Design the piece that joins a torque sensor to the neck of a robot's elbow. The forearm is already on the sensor when they meet, so only the neck's outside can be reached. Datum: a ledge in the neck, heights toward its mouth, angles about the axis, clockwise as seen from the mouth.

- Neck: bore Ø74, 10 deep to the ledge, which is open at Ø68; wall 5 thick. A slot 3.03 wide and 2.8 deep at 0° runs from the mouth down to height 3.
- Sensor: its rim, Ø64, seats at height 8, with six M2.5 screws on Ø56 from 30° and a Ø2 dowel on Ø56 at 60°, standing 3 out.
- A Ø36 board is fitted to the sensor's middle through this piece.
- Load: 30 N m bending, 33 N m torque, no play.
- 1,500 a year.

Since only the outside is within reach, I close the joint with radial screws: twelve M3, at height 5, through the neck's wall. They draw the wall onto the coupling. At about 1.94 kN each, friction holds 12 x 1.94 x 0.15 x 37 = 129 N m of torque against 33, so no screw works in shear.

The piece is a thick ring of 6061, turned from tube and anodised: 73.97 outside, 46 bore, 9.5 long. The bore lets the Ø36 board through and leaves 14 mm of wall for threads 6 deep. A recess of Ø64, 1.5 deep, centres the sensor's rim, and six M2.5 threads run through behind it.

The radial holes stand at 15°, 45° and so on, midway between the key at 0° and the sensor's screws at 30°, so the drills never meet. A reamed Ø3 hole at 0° takes a pin that slides into the neck's slot and sets the angle before the screws go in.

The part in CadQuery (millimetres):

```python
"""Roll coupling."""

import cadquery as cq

LID = 17.5
HUB_TOP = LID + 0.5
SENSOR = (64, 47, 29, 6)
FACE = HUB_TOP + 0.5 + SENSOR[3]  # where the next link seats on the sensor
SENSOR_PILOT = 1.5
WINDOW = 46
RIM_SCREW = (2.5, 8, 56, 6)
FIT = 0.03
SEAT_DOWEL, SENSOR_DOWEL = (3, 8), (2, 6)  # diameter and length of the key pin, and of the sensor's dowel
COUPLING_D = 74
COUPLING_FOOT = 85
COUPLING_TOP = 93
RING_SCREW_Z = 90
RADIAL_SCREWS = 12
ROLL_SEAT = COUPLING_TOP + FACE
PITCH = {3: 0.5}


def roll_coupling():
    """Screwed to the torque sensor. It is drawn upside down: z runs from the neck's mouth toward its ledge, which lies at z = 32.5. A pin keys it in the elbow's neck, and twelve radial screws draw the neck's wall
    tight onto it: their friction alone holds 64 N m of bending and 129 of torque, against 30 and 33."""
    foot = ROLL_SEAT - COUPLING_FOOT
    mouth = FACE - SENSOR_PILOT
    bore_r, pilot_r, outer_r = WINDOW / 2, SENSOR[0] / 2, (COUPLING_D - FIT) / 2
    body = (
        cq.Workplane("XZ")
        .polyline([
            (bore_r, FACE + 0.4), (bore_r + 0.4, FACE),
            (pilot_r, FACE),
            (pilot_r, mouth + 0.3), (pilot_r + 0.3, mouth),
            (outer_r - 0.4, mouth), (outer_r, mouth + 0.4),
            (outer_r, foot - 0.6), (outer_r - 0.6, foot),
            (bore_r + 0.4, foot), (bore_r, foot - 0.4),
        ])
        .close()
        .revolve(360, (0, 0), (0, 1))
    )
    rim_holes = (
        cq.Workplane("XY", origin=(0, 0, FACE))
        .polarArray(RIM_SCREW[2] / 2, 180 / RIM_SCREW[3], 360, RIM_SCREW[3])
        .circle(RIM_SCREW[0] / 2)
        .extrude(foot - FACE)
    )
    # Slides over the half of a dowel that stands out.
    rim_dowel = (
        cq.Workplane("XY", origin=(0, 0, FACE))
        .polarArray(RIM_SCREW[2] / 2, 360 / RIM_SCREW[3], 360, 1)
        .circle((SENSOR_DOWEL[0] + 0.1) / 2)
        .extrude(SENSOR_DOWEL[1] / 2 + 1)
    )
    return body.cut(rim_holes).cut(rim_dowel)


# At the level of the radial screws, z outward.
radial_frame = cq.Workplane("YZ", origin=(COUPLING_D / 2, 0, ROLL_SEAT - RING_SCREW_Z))

# Threads are plain at their major diameter, with the tap drill running on under a blind one.
radial_thread = (
    radial_frame.circle(3 / 2).extrude(-6)
    .union(radial_frame.circle((3 - PITCH[3]) / 2).extrude(-(6 + 3 * PITCH[3])))
)
key_pin_hole = radial_frame.circle(SEAT_DOWEL[0] / 2).extrude(-((COUPLING_D - WINDOW) / 2 + 0.5))

coupling = roll_coupling()
for k in range(RADIAL_SCREWS):
    coupling = coupling.cut(radial_thread.rotate((0, 0, 0), (0, 0, 1), 360 * (k + 0.5) / RADIAL_SCREWS))
coupling = coupling.cut(key_pin_hole)

result = coupling
```
